The user reads and commands a robotic mower through this part, which lies in sun and rain on a seat that slopes 18° to the rear. Sizes are in the seat's plane: u across, v down the slope, w up from the seat. A hood slot leaves 236 mm of width. Behind the part go a display at v −12 (board 80 × 36 mm, screws 75 × 31 mm apart, frame 69 × 24.3 mm, whose top is at w 19), and two key boards at u ±78, v −14, w 3.4 (the underside of a 1.6 mm board), with screws 31 mm apart. Their keys are 18 mm across at u ±69 and 10 mm at u ±90, on a silicone mat of 43 × 25 mm that each board squeezes against the face to seal the key holes. Two 4 mm rain pins, knurled and with 6.8 mm heads, stand at u ±8, v 19. A clear window of 88 × 32 × 1.2 mm covers the display. A 3 mm foam ring on the seat, 5 mm wide, keeps water out; its middle line is 212 × 64 mm, from v −38 to 26. 15,000 a year.

The display and both key boards mount from behind, so the face has openings only for keys, pins and window. I mould it in ASA, which stands sun, with 2.5 mm walls: 230 × 93 mm, and 14 mm high.

The display's frame is too high for that, so an island rises to 25 mm over it. Its roof is arched on a 200 mm radius, which sheds water to the sides. Underneath, the roof is at 22.5 mm in the middle and 19.5 mm over the frame's ends, just clear of the frame. The window lies in a recess of its own thickness, with a 68 × 18 mm opening below.

A rib on the underside presses the foam ring to 1.9 mm. All six fixing bosses stand inside it, so their screws need no seals. Further bosses hold the display and key boards, and the rain pins press into 3.9 mm holes. Their knurl holds them but leaves paths for water into the dry space inside the foam ring, so each pin goes in with a bead of neutral silicone sealant under its head, which closes them. What squeezes out is wiped off, as the heads must stay bare to sense rain. The key holes are 0.8 mm larger than the keys. Inside corners are rounded against knocks. The gate is on the hidden front edge.

The model, in FreeCAD:

```python
"""Control panel."""

import math

import FreeCAD as App
import Part
from FreeCAD import Vector

ROOT_R = 0.8
BOARD_T = 1.6
PACK_X = 115
PANEL_V, PANEL_H, PANEL_WALL, ISLAND_H, ISLAND_R = (-46, 47), 14, 2.5, 25, 200
DISPLAY_V, WINDOW, WINDOW_R = -12, (88, 32, 1.2), 13
KEYS_U, KEYS_V, KEYS, KEY_BOARD_Z, KEY_HOLE_V = 78, -14, [(-9, 18), (12, 10)], 3.4, 15.5  # keys: place and diameter
PANEL_SCREWS, ISLAND_SCREWS = [(-96, 15), (-38, 18), (38, 18), (96, 15)], [(-44, -16), (44, -16)]
ELECTRODES = [(-8, 19), (8, 19)]  # rain pins, pressed in with sealant under their heads
PANEL_SEAL = (-106, 106, -38, 26, 6)


def outline(box, z, grow=0):
    """A closed wire at height z around box (x0, x1, y0, y1, corner radius), moved outward by grow."""
    x0, x1, y0, y1, r = box
    x0, x1, y0, y1, r = x0 - grow, x1 + grow, y0 - grow, y1 + grow, r + grow
    m = r * (1 - math.sqrt(0.5))  # from the sides to the middle of a corner's arc
    points = [Vector(x, y, z) for x, y in (
        (x0, y0 + r), (x0 + m, y0 + m), (x0 + r, y0),
        (x1 - r, y0), (x1 - m, y0 + m), (x1, y0 + r),
        (x1, y1 - r), (x1 - m, y1 - m), (x1 - r, y1),
        (x0 + r, y1), (x0 + m, y1 - m), (x0, y1 - r),
    )]
    edges = []
    for k in range(0, 12, 3):
        start, middle, end = points[k:k + 3]
        edges.append(Part.Arc(start, middle, end).toShape())
        edges.append(Part.LineSegment(end, points[(k + 3) % 12]).toShape())
    return Part.Wire(edges)


def prism(box, z0, z1, draft=0, grow=0):
    """The outline at z0, carried to z1 and narrowing on the way by the draft angle."""
    base = outline(box, z0, grow)
    if not draft:
        return Part.Face(base).extrude(Vector(0, 0, z1 - z0))
    end = outline(box, z1, grow - abs(z1 - z0) * math.tan(math.radians(draft)))
    return Part.makeLoft([base, end], True, True)


def post(x, y, z0, z1, d, draft=0):
    """A round post or hole, d across at z0, that narrows toward z1 by the draft angle."""
    height, foot = abs(z1 - z0), Vector(x, y, min(z0, z1))
    if not draft:
        return Part.makeCylinder(d / 2, height, foot)
    end = d / 2 - height * math.tan(math.radians(draft))
    if z1 > z0:
        return Part.makeCone(d / 2, end, height, foot)
    return Part.makeCone(end, d / 2, height, foot)


def inside_edges(part):
    """The edges at which two faces meet in a sharp inside corner."""
    found = []
    for edge in part.Edges:
        first, last = edge.ParameterRange
        middle = edge.valueAt((first + last) / 2)
        normals = [face.normalAt(*face.Surface.parameter(middle)) for face in part.ancestorsOfType(edge, Part.Face)]
        a, b = normals[0], normals[-1]
        # a step out of one face and into the other stays in the material only at an inside corner
        if math.degrees(a.getAngle(b)) > 30 and part.isInside(middle + (a - b) * 0.01, 1e-6, False):
            found.append(edge)
    return found


def top_edges(part):
    """The edges of the highest face."""
    return max(part.Faces, key=lambda face: face.CenterOfMass.z).Edges


SIDES = (-1, 1)  # right, left


def display_screws():
    return [(u, DISPLAY_V + v) for u in (-37.5, 37.5) for v in (-15.5, 15.5)]  # LCD module 1602


def island_arch(inset):
    """The round that arches the display's island from side to side."""
    return Part.makeCylinder(ISLAND_R - inset, 160, Vector(0, 80, ISLAND_H - ISLAND_R), Vector(0, -1, 0))


under = PANEL_H - PANEL_WALL
plan = (-PACK_X, PACK_X, *PANEL_V, 5)
island = (-53, 53, DISPLAY_V - 25, DISPLAY_V + 25, 18)
window = (-WINDOW[0] / 2, WINDOW[0] / 2, DISPLAY_V - WINDOW[1] / 2, DISPLAY_V + WINDOW[1] / 2, WINDOW_R)

panel = prism(plan, 0, PANEL_H, 2)
panel = panel.makeFillet(3, top_edges(panel))
panel = panel.fuse(prism(island, PANEL_H, ISLAND_H + 1, 28).common(island_arch(0))).removeSplitter()
panel = panel.makeFillet(2, top_edges(panel))
panel = panel.cut([
    prism(plan, 0, under, 2, -PANEL_WALL),
    prism(island, under, ISLAND_H, 28, -1.5).common(island_arch(PANEL_WALL)),
])
panel = panel.makeFillet(PANEL_WALL / 2, inside_edges(panel))

seal = prism(PANEL_SEAL, under, 1.9, 1, 1).cut(prism(PANEL_SEAL, 1.9, under, 1, -0.65))  # presses the gasket
panel = panel.fuse(seal).removeSplitter()
posts = [post(u, v, under, 0, 7.4, 1) for u, v in PANEL_SCREWS]
posts += [post(u, v, ISLAND_H, 0, 6.5, 0.6).common(island_arch(1.8)) for u, v in ISLAND_SCREWS]
posts += [post(u, v, ISLAND_H, under - 0.1, 5, 1).common(island_arch(1.8)) for u, v in display_screws()]
posts += [post(u, v, under, 7.5, 8, 1) for u, v in ELECTRODES]
posts += [post(side * KEYS_U, KEYS_V + s * KEY_HOLE_V, under, KEY_BOARD_Z + BOARD_T, 5, 1) for side in SIDES for s in SIDES]
panel = panel.fuse(posts).removeSplitter()
panel = panel.makeFillet(ROOT_R, inside_edges(panel))

holes = [post(u, v, 0, under, 2.9, 0.6) for u, v in PANEL_SCREWS]
holes += [post(u, v, 0, PANEL_H + 2, 2.4, 0.6) for u, v in ISLAND_SCREWS]
holes += [post(u, v, under - 1, under + 6.5, 1.85, 0.6) for u, v in display_screws()]
holes += [post(u, v, 7.5, PANEL_H, 3.9) for u, v in ELECTRODES]
for side in SIDES:
    holes += [post(side * (KEYS_U + u), KEYS_V, under, PANEL_H, d + 0.8) for u, d in KEYS]
    holes += [post(side * KEYS_U, KEYS_V + s * KEY_HOLE_V, KEY_BOARD_Z, under, 1.85, 0.6) for s in SIDES]
panel = panel.cut(holes)
panel = panel.cut(prism(window, PANEL_H, ISLAND_H + 1, grow=0.4).cut(island_arch(WINDOW[2])))
panel = panel.cut(prism((-34, 34, DISPLAY_V - 9, DISPLAY_V + 9, 2), PANEL_H, ISLAND_H))

result = panel
Part.show(result)
```
